A 250 mm toy astronaut has a curved torso front. This cover forms its belly, from the crotch up to and round the chest sensors. Datum: x from the robot's middle, y up from the hip axis, z forward from the torso's seam.

- The torso's surface is turned about an upright axis at z -22.5. On the middle line it lies at z 17.5 at y 0, 23.2 at y 23 and 26.3 at y 46.
- On that line the torso has two 4.7 mm sockets, at y 24 and y -2. Their floors lie at z 16.0 and 10.5, each with a 2.5 mm hole that is reached from inside.
- A sensor pod, 15.4 mm wide, fills y 31.4 to 50.8 and must stay uncovered.
- Above y 36 the cover lies in a chest plate's opening, about 20 mm wide there and 17 mm at y 46, with a round top that ends at y 53.
- The thighs swing past the cover's lower sides, with their faces 14.3 mm from the middle, and must not touch it.
- Nothing may show from outside that a child could undo. It must survive drops.
- 100,000 a year.

The cover must follow a curved torso and be held from behind. I mould it in ABS, pulled straight forward, with every side drafted.

The skin is 1.8 mm thick and lies 0.1 mm off the torso, so the bosses set its position and the surfaces don't fight. Two 4.4 mm bosses stand in the torso's 4.7 mm sockets. They locate the cover and take 2.2 mm thread-forming screws from inside, so no screw head shows.

Round the pod the cover narrows to a closed frame about 1.7 mm wide. I keep the frame whole instead of leaving two prongs, which would bend and catch. Its outer edge follows the chest plate's opening, and draft on both pieces leaves a narrow gap between them.

The lower edge would run thin where the torso curves away under it, so a step cut behind it leaves a blunt edge.

The part in build123d (millimetres):

```python
"""Pelvis cover."""

import math
from functools import cache
from build123d import *

DRAFT = 0.7
PILOT_D = 1.7
BOSS_D = 4.4
SEAT = 1.5
CHEST = [(-17, 3), (-14, 10.8), (-9, 16.1), (0, 19.1), (11, 21.9), (23, 24.7), (36, 27.2), (46, 27.8), (57, 26.5), (71, 21.5)]  # (height, depth)
CHEST_AXIS = -22.5  # the chest is turned about an upright axis behind it
CHEST_FACETS = [[(18.7, 66.4, 19.9), (24, 44.4, 22.1), (30.6, 44.4, 16.1)], [(25.4, 37, 20.6), (24.2, 16, 17), (29, 16, 12.6)]]
CHEST_BROW = ((0, 67, 23.4), (20, 67, 23.4), (0, 69.6, 19.4))
OVERLAY = 1.4  # chest plate and pelvis cover lie on the torso
COVER, COVER_PROUD = [(13.8, -13, 2.5), (14.4, 11), (14.6, 22.6, 6), (9.8, 35, 6), (7.6, 53, 7.3)], 0.4
POD = [(0, 30.2, 9), (8, 34.4, 3), (5.6, 50.8, 5.2)]
COVER_SCREWS = [(0, 24, 14.5), (0, -2, 9)]
CUT = Mode.SUBTRACT
SLOPE = math.tan(math.radians(DRAFT))


def both_sides(half):
    """A whole outline from its +x half, which runs upward."""
    return half + [(-x, *rest) for x, *rest in reversed(half) if x]


def contour(outline, z, inset=0.0):
    """The edges of an anticlockwise outline of corners (x, y) or (x, y, radius), set in by inset."""
    corners, edges = [], []
    for k, (x, y, *radius) in enumerate(outline):
        a = (Vector(x, y) - Vector(*outline[k - 1][:2])).normalized()
        b = (Vector(*outline[(k + 1) % len(outline)][:2]) - Vector(x, y)).normalized()
        turn = math.atan2(a.cross(b).Z, a.dot(b))
        tip = Vector(x, y, z) + Vector(-a.Y - b.Y, a.X + b.X) * inset / (1 + a.dot(b))
        r = max(radius[0] - inset * math.copysign(1, turn), 0.3) if radius else 0
        run = r * math.tan(abs(turn) / 2)
        corners.append((tip - a * run, tip + (b - a).normalized() * r * (1 / math.cos(turn / 2) - 1), tip + b * run, r))
    for (start, middle, end, r), following in zip(corners, corners[1:] + corners[:1]):
        if r:
            edges.append(Edge.make_three_point_arc(start, middle, end))
        edges.append(Edge.make_line(end, following[0]))
    return edges


def tiers(outline, *levels):
    """A solid through the outline at each (z, inset)."""
    rings = [contour(outline, z, inset) for z, inset in levels]
    faces = [Face(Wire(rings[0])), Face(Wire(rings[-1]))]
    for low, high in zip(rings, rings[1:]):
        for a, b in zip(low, high):
            flat = a.geom_type == GeomType.LINE
            faces.append(Face(Wire.make_polygon([a @ 0, a @ 1, b @ 1, b @ 0])) if flat else Face.make_surface_from_curves(a, b))
    return Solid(Shell(faces)).fix()


def slab(outline, z0, z1, inset=0.0, slope=SLOPE):
    """The outline at z0, narrowing by the draft toward z1."""
    return tiers(outline, (z0, inset), (z1, inset + abs(z1 - z0) * slope))


def rib(outline, z0, z1, slope=SLOPE):
    """The outline at its free end z0, widening by the draft toward its root z1."""
    return tiers(outline, (z0, 0), (z1, -abs(z1 - z0) * slope))


def peg(at, d, z0, z1, taper=1):
    """A round pin or core pin of diameter d at z0. It narrows by the draft toward z1; with taper -1 it widens, with 0 it is straight."""
    base, length = Plane((*at, z0), z_dir=(0, 0, z1 - z0)), abs(z1 - z0)
    return Solid.make_cone(d / 2, d / 2 - taper * length * SLOPE, length, base) if taper else Solid.make_cylinder(d / 2, length, base)


def turned(profile, at=(0, 0)):
    """A profile of (radius, z) revolved about z."""
    face = Face(Wire.make_polygon([(r, 0, z) for r, z in profile]))
    return Pos(*at) * Solid.revolve(face, 360, Axis.Z)


def rod(d, start, end):
    start, end = Vector(start), Vector(end)
    return Solid.make_cylinder(d / 2, (end - start).length, Plane(start, z_dir=end - start))


def faceted(solid, facets, inside, wall=0.0):
    """The solid less what lies outside each plane through three points, moved in by wall."""
    for a, b, c in facets:
        normal = (Vector(b) - Vector(a)).cross(Vector(c) - Vector(a)).normalized()
        normal *= math.copysign(1, normal.dot(Vector(a) - Vector(inside)))
        solid = solid.split(Plane(Vector(a) - normal * wall, z_dir=normal), Keep.BOTTOM)
    return solid


def paired(facets):
    return facets + [[(-x, y, z) for x, y, z in facet] for facet in facets]


def one(shape):
    """The single solid that a boolean leaves."""
    (solid,) = shape.solids()
    return solid


def within(solid, limit):
    return solid if limit is None else one(solid.intersect(limit))


def pilot(at, tip, way, deep):
    r = PILOT_D / 2
    return turned([(0, tip), (r + 0.25, tip), (r, tip + way * 0.4), (r - 0.0095 * deep, tip + way * deep), (0, tip + way * deep)], at)


@cache
def chest_body(inset=0.0, brow=CHEST_BROW):
    curve = Edge.make_spline([(0, y, z) for y, z in CHEST])
    points = [curve @ (k / 12) + (curve % (k / 12)).cross(Vector(1, 0, 0)) * inset for k in range(13)]
    back = Wire.make_polygon([points[-1], (0, points[-1].Y + 6, points[-1].Z - 3), (0, points[-1].Y + 6, CHEST_AXIS + 5), (0, points[0].Y - 3, CHEST_AXIS + 5), points[0]], close=False)
    axis = Axis((0, 0, CHEST_AXIS), (0, 1, 0))
    solid = Solid.revolve(Face(Wire([Edge.make_spline(points), *back.edges()])).rotate(axis, -80), 160, axis)
    return faceted(solid, paired(CHEST_FACETS) + [brow], (0, 40, 0), inset)


def overlay_boss(at, tip, deep, proud):
    add(within(peg(at, BOSS_D, tip, 32, -0.75), chest_body(0.7 - proud)))
    add(pilot(at, tip, 1, deep), mode=CUT)


def cover_room(inset=OVERLAY):
    """The torso under the cover, and a step that blunts the cover's lower edge."""
    return [chest_body(inset), rod(2 * (34.9 - inset), (0, -16, CHEST_AXIS), (0, -9, CHEST_AXIS))]


@cache
def make_pelvis_cover():
    with BuildPart() as cover:
        add(within(slab(both_sides(COVER), 5, 33), chest_body(-COVER_PROUD)))
        add(cover_room(), mode=CUT)
        add(rib(both_sides(POD), 20, 33), mode=CUT)
        for *at, joint in COVER_SCREWS:
            overlay_boss(at, joint + SEAT, 5.7, COVER_PROUD)
    return cover.part


result = make_pelvis_cover()
```
